We need the plate under each leg of a robot's stand, which ties the leg to a concrete floor. Measure from the leg's axis, x and y pointing outward.

- The leg is a 76.2 mm square steel tube standing on the plate.
- Two upright stiffeners, 9.5 thick, stand on it too. One runs along x from 38 to 118 at y = −26. The other runs along y from 38 to 118 at x = +26.
- Floor anchors are M20, at (117, 40) and (−10, 93).
- The plate may reach 195 outward in x and y.

In a crash one corner is pulled up with 18 kN, shared by its two anchors. Two of the four corners are mirror images of the other two. The stand is used indoors and painted as a whole. 480 a year.

The plate joins a leg and two stiffeners to two anchors, so a flat piece does the job. I cut it from 15.88 mm S235 plate, which welds readily to the leg. The anchor holes are cut in the same pass, because 22 mm holes for M20 anchors need no precision.

The outline is 200 × 200, with one corner cut off by 46 and the others rounded 4. It holds leg, stiffeners and anchors, and reaches 147 and 125 outward.

The worst bending is beside the first stiffener. One anchor pulls 9 kN at 62 mm from it, on a strip 109 wide: 9,000 × 62 / (109 × 15.88² / 6) = 122 MPa, about half the yield of 235.

Nothing is machined into either face. Turned over, the same plate fits the mirrored corners, so one shape serves all four. Tumbling takes off the burrs before welding.

CAD program (CadQuery, mm):

```python
"""Foot. The origin is the plate's inner corner, on the floor; the leg's axis stands at x = 52.9, y = 74.9.
FOOT_INSET (that corner) and ANCHORS are measured from the middle of the stand."""

import cadquery as cq

FOOT_SIZE, FOOT_INSET, FOOT_THICK, FOOT_CORNER, ANCHOR_HOLE = 200, (252, 230), 15.88, 46, 22
ANCHORS = [(422, 345), (295, 398)]

FOOT_OUTLINE = [(0, 0), (FOOT_SIZE, 0), (FOOT_SIZE, FOOT_SIZE - FOOT_CORNER), (FOOT_SIZE - FOOT_CORNER, FOOT_SIZE), (0, FOOT_SIZE)]
FOOT_HOLES = [(x - FOOT_INSET[0], y - FOOT_INSET[1]) for x, y in ANCHORS]


result = (
    cq.Workplane("XY")
    .polyline(FOOT_OUTLINE)
    .close()
    .extrude(FOOT_THICK)
    .edges("|Z")
    .fillet(4)
    .faces(">Z")
    .workplane(origin=(0, 0, 0))
    .pushPoints(FOOT_HOLES)
    .hole(ANCHOR_HOLE)
)
```
